All four fingers of a child's prosthetic hand move together about one knuckle. Take the knuckle axis as datum, x forward and z up, with the fingers at zero; they swing from 10° open to 44.5° shut.

- Pivot: a 4 mm dowel between cheeks 71.6 apart. Bosses of 12 mm stand inward from them, to y −33 on the thumb side and y 25.5 on the other.
- Drive: a link 6 wide, eye radius 4.3, on a 3 × 14 dowel at x 2.6, z −15. It pulls or pushes with up to 240 N.
- Open stop: a wall 12.6 behind the axis. From y −12 to 16 and below z −7 it stands at least 2 further back, as room for the crank.
- Overhead: keep below z 18.9.
- Thumb: when shut, its rubber pad lies at x 4, y −28, z −77 from the axis, facing forward and 15° down.

The tips must pinch with up to 24 N, hold 0.5 kg without slipping and reach no more than 80 ahead of the axis at zero. Keep it light. Dropping is normal use.

Fingers that always move together can be one piece, which saves three pivots. I print it in PLA lying on the index finger's side, with the layers running along the fingers and so along the bending stress.

The four fingers sit at 17.6 mm pitch and are fused as far as their last joints. Inside they are hollow, with 1.8 mm walls. Shallow seats on the last two joints and round each tip take rubber strips for grip.

The hub is 70.8 mm wide and bears on the dowel in its middle and beside each boss. Pockets between those lands save weight and let pliers reach the dowel. The crank is a fork with a 6.6 mm slot for the link; a set screw behind the 3 mm dowel shuts it in.

Two horns meet the rear wall at 10° open. Their tips swing at 18.3 mm radius, just inside the 18.9 mm overhead.

The part in CadQuery (millimetres):

```python
"""Finger block. About the knuckle axis."""

import math
import cadquery as cq

CRANK, CRANK_LEAD = 15.2, 10  # below the knuckle and so many degrees ahead: square to the link near the pinch
KNUCKLE_OPEN = -10
WALL, GABLE, ROOM_CORNER = 1.8, 1.05, 3.2  # hollow fingers: wall, slope of the roof, corner of the floor
SIDE_GAP, FORK_GAP = 0.4, 0.3  # on each side; room for a face that is printed on support
PIN_D, PIN_LENGTH = 3, 14  # ISO 2338 dowels, pushed into reamed seats
RUN = 0.05  # a reamed bore that turns on a dowel is so much wider
PUNCH_D = 2  # a dowel is pushed out through this
SET_D = 4
SET_LENGTH = 8
PILOT = 0.85  # the set screw forms its own thread in a hole of this share of its size, and so stays put
WINDOW_HALF = 35.8
KNUCKLE_PIN_D = 4
CHEEK_BOSS_D, CHEEK_BOSS_Y = 12, (-33, 25.5)  # seats of the pin
HORN_Y = (8, 20.5)
FINGER_PITCH = 17.6
FINGER = [((8, 4), (8, -18.5), 5.5, 4), ((22.5, 0.3), (24, -24.6), 9, 4.6), ((30, -1.6), (30, -25.4), 9, 3.4),
          ((37, -3.4), (36.5, -26.2), 9, 2.4), ((41, -7), (38.5, -26.6), 9, 3.2), ((49, -13.6), (43, -29.8), 9, 3.6),
          ((57.3, -19.6), (47.6, -33), 9, 2.4), ((60.6, -25.6), (48.6, -34.6), 8, 2.8), ((69, -48.2), (56, -48), 6.6, 2.4),
          ((66.6, -51), (57.7, -51), 5.4, 2), ((65, -52.8), (58.7, -52.8), 3.8, 1.6)]
FINGER_ROOM = [((11.6, 2.8), (12, -19.8), 6.2), FINGER[1], ((36.4, -4), (36.8, -25.2), 9), ((56.6, -19.6), (47.4, -32.8), 9),
               ((60, -25.8), (49, -34.8), 8), ((67.6, -46), (55.6, -46.2), 6.7)]
WEB_BACK, WEB_PAD = (0.12, 0.19, 0.14, 0.08, 0.11, 0.2, 0.11, 0.2), 0.86  # the fingers are fused as far as their last joints, most at the knuckles
WEB_ROOM_BACK, WEB_ROOM_PAD = (0.24, 0.28, 0.22, 0.33), 0.77
FINGER_REACH = 68.5  # a small flat on each nail
HUB_REAR, HUB_TOP, HUB_FRONT, HUB_BOTTOM, HUB_CORNER = -10.2, 12, 10.8, -19, 2.5
HUB_APRON = 6.4
HORN = [(-12.6, 13.3), (-12.6, 10.5), (-9, 6), (0, 11), (-9, 14.2)]  # as it stands with the fingers open
LUG_HALF, LUG_R = 8.4, 4.8
LINK_BAY = [(-14, 5), (-14, -22), (7.4, -22), (7.4, -13), (-1.5, -5), (-9, 5)]
GRIP_T, GRIP_W, GRIP_PROUD = 1, 6, 0.6  # rubber strip, let into each finger's last two joints and round its tip
GRIP_RADII, GRIP_ENDS = (10, 1.5), (7.5, 3.5)  # its bends at the last joint and the tip, and its legs before and after them
HUB_POCKET = [(-12, -11), (5.5, -11), (8.3, -8), (8.3, 4), (2.8, 9.5), (-4.5, 9.5), (-12, 2)]
HUB_MIDDLE_HALF, HUB_LAND = 8, 5  # it bears on the pin in its middle and beside each boss
LINK_W = 6
CRANK_EYE = (CRANK * math.sin(math.radians(CRANK_LEAD)), -CRANK * math.cos(math.radians(CRANK_LEAD)))
FORK_HALF = LINK_W / 2 + FORK_GAP
HUB_HALF = WINDOW_HALF - SIDE_GAP
CRANK_PLUG_Y = PIN_LENGTH / 2
CRANK_BOSS_Y = CRANK_PLUG_Y + SET_LENGTH + SIDE_GAP
FINGER_Y = [(k - 1.5) * FINGER_PITCH for k in range(4)]
GRIP_LINE = [FINGER[4][1], FINGER[6][1], FINGER[-1][1], FINGER[-1][0]]
GRIP_SLOPES = [math.degrees(math.atan2(a[1] - b[1], b[0] - a[0])) for a, b in zip(GRIP_LINE, GRIP_LINE[1:])]
GRIP_BENDS = [b - a for a, b in zip(GRIP_SLOPES, GRIP_SLOPES[1:])]


def tangent(radius, angle):
    """How far before a corner its rounding begins."""
    return radius * math.tan(math.radians(angle / 2))


GRIP_REACH = [tangent(math.copysign(radius, angle) - GRIP_T + GRIP_PROUD, angle) for radius, angle in zip(GRIP_RADII, GRIP_BENDS)]


def faceted(rings):
    """A solid of flat triangles between rings that have the same number of corners."""
    polygons = [rings[0], rings[-1]]
    for a, b in zip(rings, rings[1:]):
        for k in range(len(a)):
            polygons += [(a[k - 1], a[k], b[k]), (a[k - 1], b[k], b[k - 1])]
    faces = [cq.Face.makeFromWires(cq.Wire.makePolygon(p, close=True)) for p in polygons]
    return cq.Solid.makeSolid(cq.Shell.makeShell(faces))


def finger(y):
    """One faceted finger in the plane at y."""
    rings = []
    for (x0, z0), (x1, z1), half, ridge in FINGER:
        corners = [(0, ridge), (0.09, (ridge + 2 * half) / 3), (0.27, half), (0.8, half), (1, half / 2)]  # share of the depth, width
        corners += [(deep, -wide) for deep, wide in reversed(corners)]
        rings.append([cq.Vector(x0 + (x1 - x0) * deep, y + wide, z0 + (z1 - z0) * deep) for deep, wide in corners])
    return faceted(rings)


def web_outline(rows, backs, pad):
    """The strip along the fingers between two shares of their depth, as (x, z): one share at the back for each row, and one at the pad."""
    back, pad = ([(x0 + (x1 - x0) * deep, z0 + (z1 - z0) * deep) for ((x0, z0), (x1, z1), *_), deep in zip(rows, depths)]
                 for depths in (backs, [pad] * len(backs)))
    return back + pad[::-1]


def hollow(rows, y):
    """The room inside a finger. It is gabled toward +y, so that it prints without support."""
    rings = []
    for back, pad, half, *_ in rows:
        back, pad = cq.Vector(back[0], y, back[1]), cq.Vector(pad[0], y, pad[1])
        way, wide = (pad - back).normalized(), half - WALL
        deep = min((pad - back).Length / 2 - WALL, (2 * wide - ROOM_CORNER - 0.3) / GABLE)
        corners = [(0, wide), (1, wide - GABLE * deep), (1, ROOM_CORNER - wide), (0.5, -wide)]  # share of the depth, width
        corners += [(-share, across) for share, across in corners[:0:-1]]
        rings.append([(back + pad) * 0.5 + way * (share * deep) + cq.Vector(0, across, 0) for share, across in corners])
    return faceted(rings)


def round_y(at, d, ys):
    """A bore or a boss across the hand."""
    return cq.Workplane("XZ", origin=(at[0], ys[1], at[1])).circle(d / 2).extrude(ys[1] - ys[0])


def prism_y(points, ys):
    """A polygon of (x, z), extruded across the hand."""
    return cq.Workplane("XZ", origin=(0, ys[1], 0)).polyline(points).close().extrude(ys[1] - ys[0])


def chord(radius, angle, heading):
    """The step from the start of a bend to its end; a positive angle bends it down."""
    length = 2 * radius * math.sin(math.radians(abs(angle) / 2))
    way = math.radians(heading - angle / 2)
    return length * math.cos(way), length * math.sin(way)


def pad(width, thickness, first, *bends):
    """A strip that runs along x from the origin; a positive angle bends it down. Its top is the glued face."""
    strip, heading = cq.Workplane("XZ").hLine(first), 0
    for radius, angle, leg in bends:
        strip = strip.tangentArcPoint(chord(radius, angle, heading))
        heading -= angle
        strip = strip.polarLine(leg, heading)
    strip = strip.polarLine(thickness, heading - 90)
    for radius, angle, leg in reversed(bends):
        strip = strip.polarLine(-leg, heading)
        heading += angle
        strip = strip.tangentArcPoint(chord(math.copysign(thickness, angle) - radius, angle, heading))
    return strip.hLine(-first).close().extrude(width / 2, both=True)


def grip_place(y):
    """Where the seat of a finger's rubber strip begins, about the knuckle."""
    x, z = GRIP_LINE[1]
    return (cq.Location((x, y, z), (0, 1, 0), GRIP_SLOPES[0])
            * cq.Location((-GRIP_REACH[0] - GRIP_ENDS[0] - FORK_GAP, 0, GRIP_T - GRIP_PROUD)))


seat = pad(GRIP_W + 2 * FORK_GAP, 2 * GRIP_T, GRIP_ENDS[0] + FORK_GAP,
           (GRIP_RADII[0], GRIP_BENDS[0], math.dist(*GRIP_LINE[1:3]) - sum(GRIP_REACH)),
           (GRIP_RADII[1], GRIP_BENDS[1], GRIP_ENDS[1] + 2))

fingers = prism_y([(HUB_REAR, HUB_TOP), (HUB_REAR, -3), (-4, -9.5), (HUB_APRON, -9.5), (HUB_APRON, HUB_BOTTOM),
                   (HUB_FRONT, HUB_BOTTOM), (HUB_FRONT, HUB_TOP)], (-HUB_HALF, HUB_HALF))
for x, z, radius in ((HUB_REAR, HUB_TOP, HUB_CORNER), (HUB_FRONT, HUB_TOP, 9), (HUB_FRONT, HUB_BOTTOM, 4)):
    fingers = fingers.edges(cq.selectors.NearestToPointSelector((x, 0, z))).fillet(radius)
for y in FINGER_Y:
    fingers = fingers.union(finger(y))
fingers = fingers.union(prism_y(web_outline(FINGER, WEB_BACK, WEB_PAD), (FINGER_Y[0], FINGER_Y[-1])))
fingers = fingers.cut(cq.Workplane("YZ", origin=(FINGER_REACH, 0, 0)).rect(200, 200).extrude(10))

# The fingers are hollow and have seats for their rubber strips; the hub's pockets let pliers reach its pin
for y in FINGER_Y:
    fingers = fingers.cut(hollow(FINGER_ROOM, y))
    fingers = fingers.cut(seat.val().moved(grip_place(y)))
fingers = fingers.cut(prism_y(web_outline(FINGER_ROOM, WEB_ROOM_BACK, WEB_ROOM_PAD), (FINGER_Y[0], FINGER_Y[-1] - 2)))
for s, y in zip((-1, 1), CHEEK_BOSS_Y):
    fingers = fingers.cut(prism_y(HUB_POCKET, sorted((s * HUB_MIDDLE_HALF, y - s * HUB_LAND))))
fingers = fingers.cut(prism_y(HUB_POCKET, (CHEEK_BOSS_Y[1] - FORK_GAP, HUB_HALF)))

# Two horns are the opening stop
for s in (-1, 1):
    horn = prism_y(HORN, sorted(s * y for y in HORN_Y))
    fingers = fingers.union(horn.rotate((0, 0, 0), (0, 1, 0), -KNUCKLE_OPEN))

# Crank, forked for the link; a set screw shuts its pin in
x, z = CRANK_EYE
crank = prism_y([(x - LUG_R, z), (x, HUB_BOTTOM), (HUB_APRON + 2, HUB_BOTTOM), (HUB_APRON + 2, -5), (-LUG_R - 1.5, -5)],
                (-LUG_HALF, LUG_HALF)).union(round_y(CRANK_EYE, 2 * LUG_R, (-LUG_HALF, LUG_HALF)))
fingers = (
    fingers.union(crank)
    .union(round_y(CRANK_EYE, 2 * LUG_R - 1, (LUG_HALF, CRANK_BOSS_Y)))
    .cut(prism_y(LINK_BAY, (-FORK_HALF, FORK_HALF)))
    .cut(round_y(CRANK_EYE, PUNCH_D, (-LUG_HALF, 0)))
    .cut(round_y(CRANK_EYE, PIN_D, (-PIN_LENGTH / 2, LUG_HALF)))
    .cut(round_y(CRANK_EYE, PILOT * SET_D, (CRANK_PLUG_Y - 1, CRANK_BOSS_Y)))
)

# The hub turns on the knuckle pin; its ends pass the cheeks' bosses
fingers = fingers.cut(round_y((0, 0), KNUCKLE_PIN_D + RUN, (-50, 50)))
for s, y in zip((-1, 1), CHEEK_BOSS_Y):
    boss_room = CHEEK_BOSS_D + 2 * SIDE_GAP
    fingers = fingers.cut(
        cq.Workplane("XZ", origin=(HUB_REAR, s * HUB_HALF, 0))
        .slot2D(-2 * HUB_REAR + boss_room, boss_room)
        .extrude(HUB_HALF - abs(y) + FORK_GAP, both=True)
    )
fingers = fingers.edges(cq.selectors.NearestToPointSelector((0, CHEEK_BOSS_Y[1] - FORK_GAP, 0))).chamfer(0.3)

result = fingers
```
